The inner side of our leg brace has a slim upright with no drive. Design its lower shank member, which runs from the ankle hinge up to an adjustable lap.

Take the ankle hinge axis as datum, y up. The hinge uses a pressed-in flanged bush, 8 mm outside and 3 mm long under a 12 mm flange. The foot's member beside it has a round head 32 across.

At the lap it lies flat against an upper member 22 mm wide, and two M3 screws at y = 190 and 210 go into that member's tapped holes. At the shortest setting the upper member reaches down to y = 90, and the knee hinge limits height to y = 300.

The ankle hinge pushes fore and aft with up to about 95 N. It is worn indoors, against trousers. Ten a year.

A flat bar does this job. It is laser-cut from 3 mm 7075 plate, as thick as the bush is long, and the hinge bore is then reamed to 8 mm in a jig, with a small lead-in for pressing.

The shank of the bar is 22 mm wide, so its edges line up with the upper member at every setting. Round the bush it widens to a 30 mm head, just inside its neighbour's 32, and 4 mm fillets blend the two.

The screw holes are 3.4 mm clear, since the threads are in the other member. The bar ends at y = 222, 12 mm beyond the upper screw.

The worst bending is at the lower screw: 95 N × 190 mm = 18 Nm. On a 22 × 3 mm section with one central hole that is about 75 MPa, a small part of what 7075 bears.

CAD program (OpenSCAD, mm):

```openscad
// Inner lower bar.

$fn = 96;

SHANK_LENGTH = 375;  // set between 335 and 415
CLEAR_3 = 3.4;
LEAD_IN = 0.3;
BAR_T = 3;
BAR_W = 22;
HINGE_D = 32;
INNER_LAP_SCREWS = [165, 185];
INNER_LOWER_TOP = 222;
BUSH_OD = 8;
CORNER_R = 4;

eps = 0.01;

// A reamed or bored hole with its lead-in, up from z = 0.
module seat(d, depth) {
    translate([0, 0, -eps])
        cylinder(d = d, h = depth + 2 * eps);
    translate([0, 0, -eps])
        cylinder(r1 = d / 2 + LEAD_IN + eps, r2 = d / 2, h = LEAD_IN + eps);
}

// From a hinge at the origin to y = end.
module bar_outline(width, end, head) {
    // outer corners
    offset(r = CORNER_R) offset(delta = -CORNER_R)
        // inner corners
        offset(r = -CORNER_R) offset(delta = CORNER_R)
            union() {
                circle(d = head);
                translate([-width / 2, 0])
                    square([width, end]);
            }
}

module bar(width, end, head, bore) {
    difference() {
        linear_extrude(BAR_T)
            bar_outline(width, end, head);
        seat(bore, BAR_T);
    }
}

module inner_lower_bar() {
    difference() {
        bar(BAR_W, INNER_LOWER_TOP, HINGE_D - 2, BUSH_OD);
        for (y = INNER_LAP_SCREWS)
            translate([0, SHANK_LENGTH - y, -eps])
                cylinder(d = CLEAR_3, h = BAR_T + 2 * eps);
    }
}

inner_lower_bar();
```
